Two of these per unit, 3,000 a year, turn a swivel unit's pinion; one design must serve both sides. Datum: the piston's axis and mid-length.

It slides in a 25 mm bore, 10.6 mm either way plus 0.7 mm of trim, at 6.5 bar. The pinion is module 1.5, 20 degrees, with its pitch line 9 mm from the axis. The bore is widened, and partly open toward the pinion, up to 14.5 mm each side of the pinion's centre, and seals must stay clear of that. Each end carries a lip ring (19 mm floor, 4 mm wide) and a guide ring (22 mm floor, 4.2 mm wide).

One end lands on a sleeve, 18 to 23 mm across. There a damper sits inside: body 11 × 45 mm, collar 14.5 × 3 mm, under an M16 × 1 retainer 5.5 mm high with a hexagon 2.5 mm high on top. Its rod, right out, ends 27 mm from the collar's underside and must stand 13 mm out of the piston. It pushes with 1,500 N. Two 5 × 3 mm magnets must face switches 17.8 mm from the axis, about 30 degrees either side of the back.

The teeth pass on most of the damper's 1,500 N at every second swing, so the piston is 42CrMo4, turned from bar, with the rack cut into its flank and induction-hardened.

Its length follows from the opening. Half of it is 14.5 + 1 clearance + 11.3 travel + 11.2 for grooves and lands = 38 mm, so 76 mm in all. The body is 24.5 mm, which leaves 0.25 mm to the bore for the guide rings to keep. Eight tooth gaps lie evenly about the middle, so the piece serves either side.

The damper pocket is 11.2 mm wide and 59.5 mm deep. It leaves 7.1 − 5.6 = 1.5 mm under the tooth roots, about as much as is left under the seal grooves.

Each magnet stands on a flat steel floor, in a relief 10 mm wide and 2 mm deep. Steel right beside the outer pole would short-circuit the field.

The other end is hollowed, 16 × 12 mm, to save mass. An off-centre slot there lets a gauge turn the rack toward the pinion at assembly.

CAD program (CadQuery, mm):

```python
"""Piston. The stop end is at +z, the rack faces +x."""

import math
import cadquery as cq

BORE_D, BORE_Y = 25, 22.5  # the bore, and the distance from its axis to the pinion's
LEAD_IN = 0.5
EDGE = 0.2
PITCH = {3: 0.5, 4: 0.7, 5: 0.8, 8: 1.25, 12: 1, 16: 1, 18: 1, 20: 0.75}  # M12 and above are fine threads
DRILL_POINT = 140
MODULE, TEETH, PRESSURE_ANGLE, BACKLASH = 1.5, 18, 20, 0.06
PITCH_R = MODULE * TEETH / 2
TOOTH_PITCH = math.pi * MODULE
PISTON_L, PISTON_D = 76, 24.5
END_LAND = 1.5
GUIDE_ID = 22
GUIDE_GROOVE_W, MID_LAND, SEAL_GROOVE_W, SEAL_GROOVE_D = 4.2, 1.5, 4, 19
GUIDE_AT = PISTON_L / 2 - END_LAND - GUIDE_GROOVE_W / 2
SEAL_AT = GUIDE_AT - GUIDE_GROOVE_W / 2 - MID_LAND - SEAL_GROOVE_W / 2
RACK_GAPS, RACK_FLAT_L = 8, 47
RACK_LINE = BORE_Y - PITCH_R
RETAINER_M, RETAINER_H, RETAINER_SUNK, RETAINER_THREAD = 16, 5.5, 5.5, 12.5
HOLLOW_D, HOLLOW_H = 16, 12  # lightens the port end
KEY_X, KEY_W, KEY_H = 4, 3, 1.2  # a slot in the port end, off centre toward the rack, takes the key of the setting gauge
MAGNET_D, MAGNET_H, MAGNET_SUNK, MAGNET_PLAY, MAGNET_ANGLE = 5, 3, 0.5, 0.1, 30  # one facing each switch
MAGNET_RELIEF_D, MAGNET_RELIEF_H = 10, 2  # keeps the steel away from the magnet's outer pole, so its field reaches the switch
MAGNET_SEAT_D, MAGNET_LEAD_IN = MAGNET_D + MAGNET_PLAY, 0.3
MAGNET_SEAT_H = MAGNET_SUNK + MAGNET_H - MAGNET_RELIEF_H  # the inner pole lies on the seat's flat floor, which is its back iron
DAMPER_L = 45
DAMPER_COLLAR_H = 3
DAMPER_SEAT = RETAINER_SUNK + RETAINER_H + DAMPER_COLLAR_H
DAMPER_POCKET_D, DAMPER_POCKET_H = 11.2, DAMPER_SEAT + DAMPER_L + 0.5
SIDES = (-1, 1)


def tan(degrees):
    return math.tan(math.radians(degrees))


def point_height(d, point=DRILL_POINT):
    return d / 2 / tan(point / 2)


def turned(points):
    """A round piece about z, from the (diameter, z) of half its section."""
    section = cq.Workplane("XZ").polyline([(d / 2, z) for d, z in points]).close()
    return section.revolve(360, (0, 0), (0, 1))


half, c = PISTON_L / 2, LEAD_IN
piston = cq.Workplane("XY").circle(PISTON_D / 2).extrude(half, both=True)
piston = piston.edges("%CIRCLE").chamfer(c)
for at, width, d in ((GUIDE_AT, GUIDE_GROOVE_W, GUIDE_ID), (SEAL_AT, SEAL_GROOVE_W, SEAL_GROOVE_D)):
    for z in (-at - width / 2, at - width / 2):
        groove = cq.Workplane("XY", origin=(0, 0, z)).circle(BORE_D / 2).circle(d / 2).extrude(width)
        piston = piston.cut(groove)

retainer_core = RETAINER_M - PITCH[RETAINER_M]
damper_bore = turned([
    (0, half),
    (RETAINER_M + 2 * EDGE, half),
    (RETAINER_M, half - EDGE),
    (RETAINER_M, half - RETAINER_THREAD),
    (retainer_core, half - RETAINER_THREAD),
    (retainer_core, half - DAMPER_SEAT),
    (DAMPER_POCKET_D, half - DAMPER_SEAT),
    (DAMPER_POCKET_D, half - DAMPER_POCKET_H),
    (0, half - DAMPER_POCKET_H - point_height(DAMPER_POCKET_D)),
])
hollow = turned([
    (0, -half),
    (HOLLOW_D + 2 * c, -half),
    (HOLLOW_D, -half + c),
    (HOLLOW_D, -half + HOLLOW_H),
    (0, -half + HOLLOW_H),
])
key_slot = cq.Workplane("XY", origin=(KEY_X, 0, -half)).box(KEY_W, PISTON_D, KEY_H, centered=(True, True, False))
piston = piston.cut(damper_bore).cut(hollow).cut(key_slot)

rack_flat = cq.Workplane("XY", origin=(RACK_LINE + MODULE, 0, 0)).box(
    PISTON_D, PISTON_D, RACK_FLAT_L, centered=(False, True, True)
)
gap = lambda x: TOOTH_PITCH / 4 + BACKLASH / 2 + x * tan(PRESSURE_ANGLE)
root, tip = -1.25 * MODULE, 1.1 * MODULE
tooth_gap = cq.Sketch().polygon(
    [(root, -gap(root)), (tip, -gap(tip)), (tip, gap(tip)), (root, gap(root)), (root, -gap(root))]
)
rack_gaps = (
    cq.Workplane("XZ", origin=(RACK_LINE, 0, 0))
    .rarray(1, TOOTH_PITCH, 1, RACK_GAPS)
    .placeSketch(tooth_gap)
    .extrude(PISTON_D / 2, both=True)
)
piston = piston.cut(rack_flat).cut(rack_gaps)

# On the piston's back, each pointing at a switch slot
magnet_seat = turned([
    (0, MAGNET_RELIEF_H),
    (MAGNET_RELIEF_D, MAGNET_RELIEF_H),
    (MAGNET_RELIEF_D, -MAGNET_RELIEF_H),
    (MAGNET_SEAT_D + 2 * MAGNET_LEAD_IN, -MAGNET_RELIEF_H),
    (MAGNET_SEAT_D, -MAGNET_RELIEF_H - MAGNET_LEAD_IN),
    (MAGNET_SEAT_D, -MAGNET_RELIEF_H - MAGNET_SEAT_H),
    (0, -MAGNET_RELIEF_H - MAGNET_SEAT_H),
])
magnet_seat = magnet_seat.rotate((0, 0, 0), (0, 1, 0), 90).translate((PISTON_D / 2, 0, 0))
for s in SIDES:
    piston = piston.cut(magnet_seat.rotate((0, 0, 0), (0, 0, 1), 180 + s * MAGNET_ANGLE))

result = piston
```
